Inside a drone's battery case, a soft lithium cell lies on the floor under a lid. Something must fill the space above it, so that the cell doesn't knock in flight or in a fall.

- Cell: 22 wide, 50 long, 20.5 g. Its thickness varies a little and grows with age, so it must never be pressed hard.
- Lid: flat inside, nominally 1.95 mm above the cell.
- A temperature sensor is taped to the cell's top, 1.1 to 4.1 mm from the front edge and 5.6 to 7.4 mm to one side of the middle. Keep off it.
- It must stay in place while the lid goes on.
- The cell may become hot to the touch.
- 200,000 a year.

The gap changes with each cell, so the filler has to be soft over a wide range. I use self-adhesive foam, 2.9 mm thick when free. The lid squeezes it to 1.95 mm, by a third, which holds the cell and leaves room for it to swell.

The pad is a plain rectangle of 18 x 40 mm with 1 mm corners. Centred on the cell, it starts 5 mm from the front edge and clears the sensor by 0.9 mm. The 2 mm left free along each side allows for careless placing. Toward the sensor 0.9 mm is too little for that, so the pad is to be stuck on 2 mm behind the centred place: this leaves 2.9 mm before the sensor and 3 mm at the cell's rear edge. Its large area spreads the pressure, where a small block would dent the pouch.

A steel-rule die cuts it from sheet in one stroke, and the adhesive back holds it on the cell until the lid closes. The foam must be a soft polyurethane with an acrylic adhesive: both bear a hot cell, where polyethylene foam would take a set and go slack.

The model, in build123d:

```python
"""Cell pad, about the middle of its adhesive face, which lies on the cell. Z points up to the lid, -Y to the cell's front edge."""

import math
from build123d import *

def tan(degrees):
    return math.tan(math.radians(degrees))


def rect(u0, u1, v0, v1, r=0):
    return [(u0, v0, r), (u1, v0, r), (u1, v1, r), (u0, v1, r)]


def centred(w, h, at=(0, 0), r=0):
    return rect(at[0] - w / 2, at[0] + w / 2, at[1] - h / 2, at[1] + h / 2, r)


def corners(points):
    """Each corner of an outline of (u, v) or (u, v, radius), with the directions of the sides that meet there."""
    spots = [Vector(p[0], p[1]) for p in points]
    for k, p in enumerate(spots):
        yield p, (p - spots[k - 1]).normalized(), (spots[(k + 1) % len(spots)] - p).normalized(), points[k][2] if len(points[k]) > 2 else 0


def inset(points, d):
    """The outline moved inward by d, its radii following."""
    sense = math.copysign(1, sum(p[0] * q[1] - p[1] * q[0] for p, q in zip(points, [*points[1:], points[0]])))
    out = []
    for p, a, b, r in corners(points):
        q = p + Vector(-a.Y - b.Y, a.X + b.X) * (sense * d / (1 + a.dot(b)))
        out.append((q.X, q.Y, r and max(r - d * math.copysign(1, sense * a.cross(b).Z), 0.2)))
    return out


def spot(axis, u, v, w):
    return {"x": Vector(w, u, v), "y": Vector(u, w, v), "z": Vector(u, v, w)}[axis]


def contour(points, w, axis="z", blend=False):
    """A closed outline across an axis at w. Corners are rounded by their radius, or with blend eased over that length."""
    ends = []
    for p, a, b, r in corners(points):
        turn = math.acos(max(-1, min(1, a.dot(b))))
        back = r if blend else r * math.tan(turn / 2)
        middle = p if blend or not r else p + (b - a).normalized() * (r / math.cos(turn / 2) - r)
        ends.append([spot(axis, q.X, q.Y, w) for q in (p - a * back, middle, p + b * back)])
    edges = []
    for (a, m, b), following in zip(ends, [*ends[1:], ends[0]]):
        if a != b:
            edges.append(Edge.make_bezier(a, m, b) if blend else Edge.make_three_point_arc(a, m, b))
        edges.append(Edge.make_line(b, following[0]))
    return Wire(edges)


def prism(points, w0, w1, draft=0, axis="z"):
    """An outline at w0 extruded to w1; it narrows by the draft, or widens if that is negative."""
    if not draft:
        return Solid.extrude(Face(contour(points, w0, axis)), spot(axis, 0, 0, w1 - w0))
    return Solid.make_loft([contour(points, w0, axis), contour(inset(points, abs(w1 - w0) * tan(draft)), w1, axis)], ruled=True)


FOAMS = {"cell": (18, 40, 2.9), "servo": (12, 12, 0.9)}  # free width, length and thickness; the lid squeezes the cell's pad by a third, and the other entry is not used here
kind = "cell"

with BuildPart() as pad:
    add(prism(centred(*FOAMS[kind][:2], r=1), 0, FOAMS[kind][2]))

result = pad.part
```
